The right pedal of a sprint starting block has a base that lies on the track, hooks to a rail on its left and carries a tilting footplate.

Datum: hinge axis, 15 mm above the track; x rearward, z up.
- The footplate's barrel, 118 mm long, turns on a 6 mm screw shank at each end.
- An 8 mm rod, 130 mm long, locks the footplate. Its centre is 128 mm from the hinge, at 8, 17, 26 or 35° above horizontal. Pulled to 141 mm it must pass between settings, but not beyond the end ones.
- Two M6 bolts at (64, 20) and (100, 20) hold the rail hook, on the left only.
- Loads: 1.6 kN on the rod, square to its radius, and 1.9 kN on the hinge. The hook takes up to 2.5 kN of thrust.
- Reach: up to 175 mm behind the hinge.
- Rain; 2,000 a year.

A floor and two cheeks folded from one 4 mm S355 blank do the whole job. Both notch rows are laser cut in the flat. The hinge and bolt holes are drilled after folding, so the folds cannot put them out of line, and the base is then chromed. It is 127 mm wide, which leaves the barrel 0.5 mm at each end.

The rod notches point at the hinge, so the load meets their flanks squarely. They are 8.8 mm wide with 3 mm corners, tighter than the rod, so it bears on the flat flank and cannot ride up a corner. Teeth end at a radius of 135 mm, 2 mm inside the pulled rod. The top tooth reaches 142 mm and the heel runs out to x = 154 mm, and these stop the swing.

The floor's 90 x 76 mm window saves 0.2 kg. The cheeks' front edges are hollowed.

CAD program (CadQuery, mm):

```python
"""Right base."""

from math import cos, hypot, radians, sin, sqrt
import cadquery as cq

WALL = 4
WALL_FOLD = 2 * WALL
PITCH = 36
SEAT_Z = 35
PEDAL_W = 127
HINGE_Z = 15
TOE_R, CHEEK_HOLLOW, CHEEK_APEX, APEX_R, HEEL_X, HEEL_R = 9, (52, 42), (90, 105), 8, 154, 6
WINDOW_X, WINDOW_L, WINDOW_W, WINDOW_R = 70, 90, 76, 20
LOCK_R, TEETH_R, STOP_R, TIP_R = 128, 135, 142, 1
LOCK_ANGLES, LOCK_STEP, LOCK_W, ROD_ANGLE = 4, 9, 8.8, 8  # the rod lies in the lowest notch
LOCK_CORNER = 3  # tighter than the rod, which bears on a notch's flank and cannot ride up its corner
SWING = (LOCK_ANGLES - 1) * LOCK_STEP
HOOK_X = 64
HOOK_Z = SEAT_Z - HINGE_Z
BOLT_HOLE = 6.3
HOOK_BOLTS = [(HOOK_X + k * PITCH, HOOK_Z) for k in (0, 1)]
HINGE_HOLE = 6.2
TOE_ANGLE = 30
ROD_D = 8


def polar(r, angle, side=0):
    """The point r along a ray and `side` to its left."""
    a = radians(angle)
    return r * cos(a) - side * sin(a), r * sin(a) + side * cos(a)


def channel(width, height, thickness, length):
    """A folded channel along X, standing on its back."""
    centered = (False, True, False)
    outer = cq.Workplane("XY").box(length, width, height, centered=centered)
    inner = cq.Workplane("XY", origin=(0, 0, thickness)).box(
        length, width - 2 * thickness, height, centered=centered
    )
    outer = outer.edges("|X and <Z").fillet(2 * thickness)
    return outer.cut(inner.edges("|X and <Z").fillet(thickness))


def round_corners(body, points, radius):
    """Fillet the edges along Y that pass through the given (x, z) points."""

    def at_corner(edge):
        c = edge.Center()
        return any(hypot(c.x - x, c.z - z) < 0.01 for x, z in points)

    return body.edges("|Y").filter(at_corner).fillet(radius)


def cheek():
    """Side view of a base. The top tooth and the heel stand out, and stop the pulled rod at both ends."""
    top = ROD_ANGLE + SWING
    heel = polar((HEEL_X - LOCK_W / 2 * sin(radians(ROD_ANGLE))) / cos(radians(ROD_ANGLE)), ROD_ANGLE, -LOCK_W / 2)
    stop, toe, shoulder = polar(STOP_R, top, LOCK_W / 2), polar(TOE_R, 90 + TOE_ANGLE / 2), (0, WALL_FOLD - HINGE_Z)
    notch_r = LOCK_R - ROD_D / 2
    tip_r = sqrt(TEETH_R**2 - LOCK_W**2 / 4)
    corners, tips = [], []

    side = (
        cq.Workplane("XZ", origin=(0, PEDAL_W, 0))
        .moveTo(*shoulder)
        .lineTo(0, -HINGE_Z)
        .lineTo(HEEL_X, -HINGE_Z)
        .lineTo(*heel)
    )
    for k in range(LOCK_ANGLES):
        angle = ROD_ANGLE + k * LOCK_STEP
        low, high = polar(notch_r, angle, -LOCK_W / 2), polar(notch_r, angle, LOCK_W / 2)
        side = side.lineTo(*low).lineTo(*high)
        corners += [low, high]
        if k < LOCK_ANGLES - 1:
            start = polar(tip_r, angle, LOCK_W / 2)
            end = polar(tip_r, angle + LOCK_STEP, -LOCK_W / 2)
            side = side.lineTo(*start).threePointArc(polar(TEETH_R, angle + LOCK_STEP / 2), end)
            tips += [start, end]
    body = (
        side.lineTo(*stop)
        .lineTo(*CHEEK_APEX)
        .threePointArc(CHEEK_HOLLOW, toe)
        .threePointArc((-TOE_R, 0), shoulder)
        .close()
        .extrude(2 * PEDAL_W)
    )
    body = round_corners(body, [CHEEK_APEX], APEX_R)
    body = round_corners(body, [heel], HEEL_R)
    body = round_corners(body, corners, LOCK_CORNER)
    return round_corners(body, tips + [stop], TIP_R)


def window():
    return (
        cq.Workplane("XY", origin=(WINDOW_X, 0, -HINGE_Z))
        .box(WINDOW_L, WINDOW_W, WALL, centered=(True, True, False))
        .edges("|Z")
        .fillet(WINDOW_R)
    )


hook = -1

hinge = cq.Workplane("XZ", origin=(0, PEDAL_W, 0)).circle(HINGE_HOLE / 2).extrude(2 * PEDAL_W)
bolts = cq.Workplane("XZ").pushPoints(HOOK_BOLTS).circle(BOLT_HOLE / 2).extrude(-hook * PEDAL_W)

result = (
    channel(PEDAL_W, HEEL_X, WALL, TOE_R + HEEL_X)
    .translate((-TOE_R, 0, -HINGE_Z))
    .intersect(cheek())
    .cut(hinge)
    .cut(window())
    .cut(bolts)
)
```
